- Joins a combat robot's printed rear wheel to its gearmotor.
- Datum: gearbox face, with distances measured outward along the shaft.
- Shaft: Ø6 steel, 26 mm long, with a flat 2.5 mm from its axis.
- Motor screw heads reach out to 4 mm. The wheel's back begins at 12.5 mm.
- Room across: Ø24 out to 5.5 mm, in the hole of the gearmotor's mount; beyond that Ø30, inside the belt pulley's back, which can be bored to suit.
- The wheel comes off from outside with M3 screws, which reach 5.5 mm into the hub.
- Torque: 1.7 N m at the peak, both ways, with sharp reversals and side knocks.
- The hub must come off the shaft for service.
- Needed: 2 a year.

Threads in a printed wheel would strip under reversals, so the wheel gets a metal hub. Aluminium is light and taps well, and a round part with a reamed bore is turned.

The space from 4 to 12.5 mm takes a hub 7.5 mm long, with 1 mm left to the motor's screw heads. The diameter of 22 mm follows from the wheel screws. Three M3 threads at 8 mm radius each carry 1.7 / 0.008 / 3 = 71 N, and 1.5 mm of metal stays outside them.

An M4 set screw bears on the shaft's flat. It sits at mid-length, halfway between two wheel screws, so the threads don't meet. With 8 mm of length it ends just below the hub's surface, so the pulley's bore slides over it. The hub is anodised black.

The model, in OpenSCAD:

```openscad
// Drive hub. Z runs outward from its inner face, which lies 5 mm out from the gearbox face.

$fn = 96;
eps = 0.01;

function polar(centre, length, angle) =
    [centre[0] + length * cos(angle), centre[1] + length * sin(angle)];

DRIVE_HUB_D = 22;
DRIVE_HUB_L = 7.5;
WHEEL_HOLES = [for (a = [30, 150, 270]) polar([0, 0], 8, a)];
DRIVE_MOTOR_SHAFT_D = 6;

module discs(centres, d) {
    for (c = centres)
        translate(c) circle(d = d);
}

module upward(z0, z1) {
    translate([0, 0, z0]) linear_extrude(z1 - z0) children();
}

// Revolves an (r, z) outline about Z.
module turned(points) {
    rotate_extrude() polygon(points);
}

r = DRIVE_HUB_D / 2;

difference() {
    turned([[0, 0], [r, 0], [r, DRIVE_HUB_L - 0.5], [r - 0.5, DRIVE_HUB_L], [0, DRIVE_HUB_L]]);
    upward(-eps, DRIVE_HUB_L + eps) discs([[0, 0]], DRIVE_MOTOR_SHAFT_D);
    upward(-eps, DRIVE_HUB_L + eps) discs(WHEEL_HOLES, 3);
    translate([0, 0, DRIVE_HUB_L / 2]) rotate([-90, 0, 0]) cylinder(d = 4, h = r + eps);
}
```
